- Last gear of a welding robot; it turns the tool flange, and the torch hose runs through it.
- Datum: wrist centre, z along the tool axis, tool at negative z.
- Hose bore: 50, as in the flange.
- Flange: journal 70 across, ending at z = -74, with eight M3 threads on 62. Its bearing's inner ring ends at z = -77 and must be clamped.
- A fixed ring, bore 81, with screw heads up to z = -71, surrounds the joint. The housing's bore is 108.
- Pinion: 15 teeth, module 1, profile shift +0.3, hardened, at 59.5 from the axis, z = -70.5 to -55. The ratio is 104 to 15.
- Lip seal for a 55 mm track at z = -53 to -48.
- Torque 6.3 N m in use, 15 N m rated, 25 N m peak, reversing. Little play, so little run-out.
- Grease. 400 a year.

Run-out goes straight into play, so roundness rules the process. The gear is turned from 42CrMo4 that is tempered as sold, and is never quenched, since a thin ring would warp. Pilot and seal track are ground in one holding. The 104 teeth are hobbed last, on that pilot.

The teeth are 10 mm wide, from z = -70 to -60, 1 mm clear of the screw heads. A profile shift of -0.3 matches the pinion and keeps the centres at 59.5 mm. The tip circle is 105.4 mm, 1.3 mm inside the housing. In use the teeth carry 6.3 / 0.052 = 121 N. I estimate 540 MPa on the flanks then, and 830 MPa at rated torque, against 840 MPa for life. Short peaks go beyond that.

A recess 70 mm across sits tight on the flange's journal. Its rim, 76 mm across, presses on the bearing's inner ring, and a 0.3 mm gap behind the journal makes sure that it does. Behind the teeth a neck 55 mm across serves as the seal's track.

The model, in CadQuery:

```python
"""Hollow gear."""

import math
import cadquery as cq

HEAD_X = (-94, -53)
FLANGE_BORE = 50
GEAR_MODULE = 1
GEAR_TEETH = 104
GEAR_SHIFT = 0.3
BACKLASH = 0.02


def polar(r, angle):
    return (r * math.cos(math.radians(angle)), r * math.sin(math.radians(angle)))


CLEARANCE = {3: 3.4, 4: 4.5, 5: 5.5, 6: 6.6, 8: 9, 10: 11, 12: 13.5}

ROLLER_X, ROLLER_BEARING = -85, (70, 86, 8)  # crossed roller bearing of axis 6
GEAR_SEAL = (55, 63, 5)
CLAMP_RING_X = ROLLER_X + ROLLER_BEARING[2]
PRESSURE_ANGLE = math.radians(20)


def half_tooth(module, teeth, shift, r, backlash=BACKLASH):
    """Half the angle that an involute tooth takes up at a radius."""
    pitch, unrolled = module * teeth / 2, lambda a: math.tan(a) - a
    thickness = module * (math.pi / 2 + 2 * shift * math.tan(PRESSURE_ANGLE)) - backlash
    return math.degrees(thickness / 2 / pitch + unrolled(PRESSURE_ANGLE) - unrolled(math.acos(min(1, pitch * math.cos(PRESSURE_ANGLE) / r))))


def involute(sketch, module, teeth, shift=0, depth=(1, 1.25)):
    """Draws a gear's outline, with a tooth on the first axis. The root lies outside the base circle."""
    pitch = module * teeth / 2
    tip, root = pitch + module * (depth[0] + shift), pitch - module * (depth[1] - shift)
    radii = (root, (root + tip) / 2, tip)
    halves = [half_tooth(module, teeth, shift, r) for r in radii]
    sketch = sketch.moveTo(*polar(root, -halves[0]))
    for k in range(teeth):
        middle = k * 360 / teeth
        rising, falling = ([polar(r, middle + side * half) for r, half in zip(radii, halves)] for side in (-1, 1))
        if k:
            sketch = sketch.lineTo(*rising[0])
        sketch = sketch.threePointArc(rising[1], rising[2]).lineTo(*falling[2]).threePointArc(falling[1], falling[0])
    return sketch.close()


FLANGE_FACE, GEAR_X, GEAR_SCREW_PCD = ROLLER_X + 11, (-70, -60), 62
GEAR_TIP_R = GEAR_MODULE * (GEAR_TEETH / 2 + 1 - GEAR_SHIFT)
GEAR_END, GEAR_PILOT_R = HEAD_X[1] + GEAR_SEAL[2] + 1, ROLLER_BEARING[0] / 2  # the pilot is tight on the journal of the flange's bearing
GEAR_MOUTH = FLANGE_FACE + 0.3
HOLLOW_GEAR_PROFILE = [
    (FLANGE_BORE / 2, GEAR_MOUTH),
    (GEAR_PILOT_R, GEAR_MOUTH),
    (GEAR_PILOT_R, CLAMP_RING_X + 0.3),
    (GEAR_PILOT_R + 0.3, CLAMP_RING_X),
    (38 - 0.3, CLAMP_RING_X),
    (38, CLAMP_RING_X + 0.3),
    (38, GEAR_X[0] - 0.6),
    (38 + 0.6, GEAR_X[0]),
    (GEAR_TIP_R, GEAR_X[0]),
    (GEAR_TIP_R, GEAR_X[1]),
    (GEAR_SEAL[0] / 2, GEAR_X[1]),
    (GEAR_SEAL[0] / 2, GEAR_END - 0.7),
    (GEAR_SEAL[0] / 2 - 0.7, GEAR_END),
    (FLANGE_BORE / 2 + 0.7, GEAR_END),
    (FLANGE_BORE / 2, GEAR_END - 0.7),
]
blank = cq.Workplane("XZ").polyline(HOLLOW_GEAR_PROFILE).close().revolve(360, (0, 0, 0), (0, 1, 0))

# gear screws
screws = (
    cq.Workplane("XY", origin=(0, 0, GEAR_MOUTH))
    .polarArray(GEAR_SCREW_PCD / 2, 22.5, 360, 8)
    .circle(CLEARANCE[3] / 2)
    .extrude(15)
)

gaps = cq.Workplane("XY", origin=(0, 0, GEAR_X[0])).circle(GEAR_MODULE * (GEAR_TEETH + 6) / 2)
gaps = involute(gaps, GEAR_MODULE, GEAR_TEETH, -GEAR_SHIFT, depth=(1.1, 1.25)).extrude(GEAR_X[1] - GEAR_X[0])

result = blank.cut(screws).cut(gaps)
```
